- Guards the bow of an 870 kg towed sonar body against a ship's side, at up to 0.5 m/s.
- Datum: the middle of the bow rim's lower edge. The rim is a flat steel face, 780 mm wide and 70 mm high, with four M6 threads 35 mm up, at 175 and 355 mm to each side.
- Side bumpers, 70 mm square, run aft from the rim's corners and reach 460 mm from the middle. Their front ends need cover.
- Below the rim, a steel tow bracket reaches 68 mm ahead of it.
- A tow shackle can swing up against the underside.
- Seawater, sun and deck handling.
- Two a year.

A knock carries 870 x 0.5²/2 = 109 J. Polyurethane (TPU) can give and recover, and a polyether grade stands seawater; a polyester one slowly breaks down in it. A 70 mm square bar, 920 mm long, covers the rim's height and the ends of both side bumpers. It is sawn from bar; a router rounds the outer edges to 8 mm, so they don't catch and tear, and cuts the screw holes.

If a corner blow squeezes it by 20 mm, the mean force is 109/0.02 = 5.4 kN. The screws sit in 28 mm counterbores 38 mm deep, which leaves their heads about 30 mm below the face, out of reach of such a blow. Under them, 32 mm of material is clamped.

The weak point is a square blow: the bar stands only 2 mm ahead of the tow bracket, which then shares the load. That has to be tested.

CAD program (FreeCAD, mm):

```python
"""Bumper. X runs along the rim, Y up and Z ahead; the origin is on the rim's face, 35 mm above the middle of its lower edge."""

import FreeCAD as App
import Part
from FreeCAD import Vector

HALF_W = 390
BUMPER = 70
BUMPER_R = 8
BUMPER_WELL_D = 28
BUMPER_GRIP = 32
BUMPER_L = 2 * (HALF_W + BUMPER)
BUMPER_XS = (-355, -175, 175, 355)
CLEAR = {3: 3.4, 4: 4.5, 5: 5.5, 6: 6.6, 8: 9, 10: 11}
length = BUMPER_L
screws = BUMPER_XS
round_ends = True

bar = Part.makeBox(length, BUMPER, BUMPER, Vector(-length / 2, -BUMPER / 2, 0))
outer = [e for e in bar.Edges if e.CenterOfMass.z > BUMPER - 0.01]
if not round_ends:
    outer = [e for e in outer if abs(e.CenterOfMass.x) < 0.01]
bar = bar.makeFillet(BUMPER_R, outer)

for x in screws:
    hole = Part.makeCylinder(CLEAR[6] / 2, BUMPER + 2, Vector(x, 0, -1))
    well = Part.makeCylinder(BUMPER_WELL_D / 2, BUMPER - BUMPER_GRIP + 1, Vector(x, 0, BUMPER_GRIP))
    bar = bar.cut(hole).cut(well)

result = bar
Part.show(result)
```
